Design the guard strip that keeps falling chips off one chain on the climbing part of a conveyor's inlet.

- Datum: the wall's top edge, which climbs at 32° from a corner; distances run up the slope from that corner.
- The wall's inner face is 112 mm from the centre line. The chain and its lugs lie between 82 and 111 mm from it.
- At the corner it meets a level strip, 2 mm thick, that slopes inwards at 40°.
- From 132 mm the wall top is folded inwards. An M5 screw comes through it at 209 mm, 103 mm from the centre line, its tip 8 mm below the edge.
- A cover begins at 182 mm; a gusset closes the gap to the fold.
- Scraper tips, 188 mm across, pass 39 mm below the edge, but only 37 mm from the corner itself.
- Chips and coolant fall on it. 600 a year, left and right.

Continuing the 40° slope lets chips slide inwards and gives a clean mitre at the corner. A strip 54 mm wide brings its edge to 69 mm from the centre line, well past the lugs, and its underside to 36 mm below the wall's edge. That clears the scrapers on the slope. At the corner the underside would reach 38 mm, where the scrapers pass at 37, so I ease the edge by 7 mm there and blend it out over 28 mm.

Under the folded wall top the strip starts 15 mm further in. Without that step it would run into the M5 screw. It ends at 260 mm, 78 mm under the cover.

It stays a flat laser-cut blank of 2 mm S235, so one blank serves both sides, turned over. It is welded in and coated with the trough.

CAD program (FreeCAD, mm):

```python
"""Incline rim, drawn flat. X runs up the slope from the corner, Y inwards across the strip from its edge at the wall, and Z = 0 is the middle of its thickness."""

import FreeCAD as App
import Part
from FreeCAD import Vector
from math import atan2, cos, radians, sin, tan

WALL, SHEET = 3, 2  # thickness of the trough's wall, and of this strip
TOP_ANGLE = 32
LEDGE_START = 132
RELIEF = WALL  # the bend relief just before the ledge, which is the folded wall top
RIM_ANGLE, RIM_WIDTH, RIM_END = 40, 54, 260
RIM_EASE, RIM_EASE_LENGTH = 7, 28
RIM_STEP, RIM_STEP_LENGTH = 15, 13  # where it passes under the ledge and its first screw


def mitre(angle):
    """How far a corner of that angle shifts along its legs for each millimetre of offset."""
    return tan(radians(angle / 2))


def rim(way, outline):
    """A strip that slopes inward over a chain. At the mitre its edge is eased, where the scrapers rise through the bend."""
    z = -SHEET / 2
    eased = RIM_WIDTH - RIM_EASE
    tip = Vector(-way * eased * sin(radians(RIM_ANGLE)) * mitre(TOP_ANGLE), eased, z)
    start = Vector(way * RIM_EASE_LENGTH, RIM_WIDTH, z)
    chain = Part.makePolygon([tip, Vector(0, 0, z), *[Vector(x, y, z) for x, y in outline], start])

    # the arc leaves the long edge tangentially and ends at the tip
    run = abs(start.x - tip.x)
    radius = (run**2 + RIM_EASE**2) / (2 * RIM_EASE)
    half = atan2(RIM_EASE, run)
    middle = start + Vector(-way * radius * sin(half), -radius * (1 - cos(half)), 0)
    ease = Part.Arc(start, middle, tip).toShape()
    return Part.Face(Part.Wire(chain.Edges + [ease]))


corner = LEDGE_START - RELIEF
profile = rim(1, [(corner, 0), (corner + RIM_STEP_LENGTH, RIM_STEP), (RIM_END, RIM_STEP), (RIM_END, RIM_WIDTH)])

result = profile.extrude(Vector(0, 0, SHEET))
Part.show(result)
```
